Under the roof of a robot's removable cover hangs one half of a 36-way plug connector, which mates when the cover is lowered and must be held firmly when it parts again. The connector has a body 56 by 22 mm, ears 2.5 mm thick that make it 80 mm long, and two M4 by 10 screws 68 mm apart; the roof is 3 mm ABS, flat inside, and its outside must stay whole. Design the mount between the two, within 15 mm of height, for 150 covers a year.

The roof may not be drilled, so the mount has to be bonded, and ABS on ABS bonds well. A plain block sawn from strip is enough.

It matches the connector's outline, 80 by 22 mm. Less the two 5 mm holes, which run through to the roof, that gives 1,720 mm² of bond to resist the pull of parting, and backs the ears over their whole length.

The height follows from the threads. A 10 mm screw leaves 7.5 mm beyond the ear, which suits heat-set M4 inserts 8 mm long; a block 10 mm high holds them with 2 mm to spare. The two 5 mm holes for them are drilled through in a jig, 68 mm apart.

The part in FreeCAD (millimetres):

```python
"""Drawer block."""

import FreeCAD as App
import Part
from FreeCAD import Vector

DRAWER_SCREWS = 68
DRAWER_BLOCK = (80, 22, 10)

length, width, height = DRAWER_BLOCK
block = Part.makeBox(length, width, height, Vector(-length / 2, -width / 2, 0))

# heat-set inserts M4
for x in (-DRAWER_SCREWS / 2, DRAWER_SCREWS / 2):
    block = block.cut(Part.makeCylinder(5 / 2, height, Vector(x, 0, 0)))

result = block
Part.show(result)
```
